The rear of an electric gripper is open between its two side frames. This part closes it against dust and guides four thin wires from the wrist past a turning pinion.

Datum: tilt axis and mid-plane; X toward the tips.

- Frames: inner faces at ±15.5 mm.
- Posts joining them: 7 mm, at (-8, ±20). The part slides on along these and needs no other hold.
- The fork behind sweeps a 28.2 mm radius, 45° each way; the wires come from its middle.
- Pinion: 15.8 mm across on the axis, from -15.3 to -0.8 mm.
- The wires leave by a 6 mm hole at (-10.5, 0), through the frame on the minus side from -15.5 to -22.2 mm. Its edge must not cut them.
- The wires are AWG28 flex, already joined to the wrist's contacts at one end. Their other ends stay free until they have been threaded through the frame's hole.
- 100 a year; no tooling money.

Wall, post sleeves and wire clip would be three pieces if cut from sheet. Printed in PA12 powder they are one, with no mould.

The wall is a half ring of 27.5 mm outer radius and 1.5 mm thickness, 0.7 mm inside the fork's sweep. It is drawn 30.9 mm high, which leaves 0.05 mm to the frame at each end. Powder printing holds only about ±0.3 mm, so a piece may come out 0.2 mm too high for the frames and keep them off their posts. Rub its plain end, away from the tube, down to 30.9 mm before fitting. Sleeves bored 7.2 mm slide over the two posts and hold it; run a 7.2 mm drill through them first, as they may print too tight.

A slot 8 mm high reaches 52° to each side of the middle. The wires can therefore follow the fork through its 45° without being pinched at the ends.

Left open, the slot would let dust in: it is 50 mm long round the wall, and the fork covers only part of it. A cover of soft rubber sheet, 0.5 mm thick and 14 x 52 mm, is therefore bonded over it inside the wall, between the post sleeves. It laps the wall by 3 mm above and below the slot and by over 2 mm at its ends. Roughen and prime the nylon there first, as it bonds poorly. A slit 46 mm long in the middle of the sheet lets the wires through; it reaches 51° to each side, so they don't meet its ends at 45°. Its lips stand a little open only beside the wires.

Inside, an arm 4 mm thick leads to a 5.4 mm tube that lines the frame's 6 mm hole. A 0.8 mm slit along the tube lets each wire be pressed in from the side. Do this before the minus-side frame goes on, and thread the free ends through its hole, which then closes round the slit. Lead the free ends through the 6 mm hole of the fork's spigot, and then through the cover's slit, before all this, as the wrist's contacts, 21.9 mm across, cannot pass it. Seated, the contacts cover the screws that hold the spigot to the fork: leave them hanging behind it until those are in, then seat them, tilt the fork to 45° and draw the slack through the tube. The wires' way is nearly 4 mm longer there than with the fork straight, and they would be strained if drawn tight in the middle. The arm is cut back to 8.4 mm radius round the pinion, which leaves 0.5 mm.

The model, in CadQuery:

```python
"""Gripper back. Closes the frames toward the wrist; the wires swing in its slot."""

import math
import cadquery as cq

TILT_RANGE = 45
PLAY = 0.05  # running fit
GAP = 0.2  # beside printed pieces, and between faces that pass
WIRE_HOLE = 6
BODY_R = 27.5
FRAME_IN = 15.5
TRUNNION_END = 22.2
POSTS = [(-8, 20), (-8, -20), (44, 0)]
POST_D = 7
LEAD_PASS = (-10.5, 0)
CLIP_T, CLIP_BORE = 4, 1.9
COVER_WALL = 1.5
PINION_TIP = 15.8


def polar(r, angle, about=(0, 0)):
    return about[0] + r * math.cos(math.radians(angle)), about[1] + r * math.sin(math.radians(angle))


def level(z):
    return cq.Workplane("XY", origin=(0, 0, z))


def boss(d, z0, z1, *spots):
    return level(z0).pushPoints(spots or [(0, 0)]).circle(d / 2).extrude(z1 - z0)


def block(xs, ys, zs):
    size = [b - a for a, b in (xs, ys, zs)]
    return cq.Workplane("XY").box(*size, centered=False).translate((xs[0], ys[0], zs[0]))


def both(half):
    return -half, half


liner, span = WIRE_HOLE - 0.6, (-TRUNNION_END, PLAY - FRAME_IN + CLIP_T)
height = both(FRAME_IN - PLAY)

back = (
    level(height[0])
    .circle(BODY_R)
    .circle(BODY_R - COVER_WALL)
    .extrude(height[1] - height[0])
    .union(boss(POST_D + 4, *height, *POSTS[:2]))
    .cut(block((1, 2 * BODY_R), both(2 * BODY_R), height))
    .cut(boss(POST_D + GAP, *height, *POSTS[:2]))
)

# a slit rubber sheet, bonded on inside, covers this slot
slot = (
    cq.Workplane("XY")
    .polyline([(0, 0), *[polar(2 * BODY_R, 180 + angle) for angle in both(TILT_RANGE + 7)]])
    .close()
    .extrude(WIRE_HOLE / 2 + 1, both=True)
)
back = back.cut(slot)

# a slit clip holds them clear of the pinion and lines the frame's hole
back = (
    back.union(block((1 - BODY_R, LEAD_PASS[0]), both(liner / 2), (PLAY - FRAME_IN, span[1])))
    .union(boss(liner, *span, LEAD_PASS))
    .cut(boss(CLIP_BORE, *span, LEAD_PASS))
    .cut(boss(PINION_TIP + 1, -FRAME_IN - GAP, 0))
    .cut(boss(liner - 2, -TRUNNION_END, -FRAME_IN, LEAD_PASS))
    .cut(block((LEAD_PASS[0] - 0.4, LEAD_PASS[0] + 0.4), (0, liner), span))
)

result = back
```
